Inside a clear vacuum drying chamber, samples have to stand above loose desiccant while vapour passes freely between the two. Design the shelf that carries them.

It rests loose on six ribs in the bowl, spaced at 60°. Take the rib tops as the datum plane and the bowl's axis as centre. Each rib is 2 mm thick and runs from radius 101.5 mm out to the wall. The wall's inside radius is 117 mm at the datum and grows upward, so the shelf drops in from above. It may come to rest at any angle to the ribs.

The load is 2 kg of vessels, the smallest with a base 40 mm across. Users lift the shelf out with their fingers to change the desiccant, and they want to see through it. Conditions are room temperature, water vapour and full vacuum, with equal pressure on both faces. Plan for 5,000 a year.

With equal pressure on both faces, only the 20 N of vessels loads the shelf, so a flat sheet is enough. Clear acrylic laser cuts with clean edges and needs no tool.

At 3 mm thick, a solid disc resting at radius 101.5 mm would see about 0.9 MPa and sag 0.5 mm under a spread load. The holes, or one heavy vessel in the middle, raise both figures but leave ample strength.

The diameter is 232 mm, which leaves 1 mm to the wall all round and 14.5 mm of bearing on each rib.

Nine holes pass the vapour: one of 35 mm in the centre, and four of 35 mm alternating with four of 30 mm on a 144 mm circle. All are smaller than a 40 mm base, yet each takes a finger, so one finger of each hand in opposite holes lifts the shelf out. The webs between neighbours on the circle are 22.6 mm wide. The outermost hole edge lies at radius 89.5 mm, so no hole meets a rib, whichever way the shelf is turned.

The model, in FreeCAD:

```python
"""Shelf."""

import math

import FreeCAD as App
import Part
from FreeCAD import Vector

SHELF_D, SHELF_T = 232, 3
LARGE_HOLE, SMALL_HOLE, HOLE_CIRCLE_R, HOLE_PAIRS, HOLE_ANGLE = 35, 30, 72, 4, 20

shelf = Part.makeCylinder(SHELF_D / 2, SHELF_T)
holes = [Part.makeCylinder(LARGE_HOLE / 2, SHELF_T)]
for d, angle in (SMALL_HOLE, HOLE_ANGLE), (LARGE_HOLE, HOLE_ANGLE + 180 / HOLE_PAIRS):
    for i in range(HOLE_PAIRS):
        a = math.radians(angle + i * 360 / HOLE_PAIRS)
        center = Vector(HOLE_CIRCLE_R * math.cos(a), HOLE_CIRCLE_R * math.sin(a), 0)
        holes.append(Part.makeCylinder(d / 2, SHELF_T, center))
shelf = shelf.cut(holes)

result = shelf
Part.show(result)
```
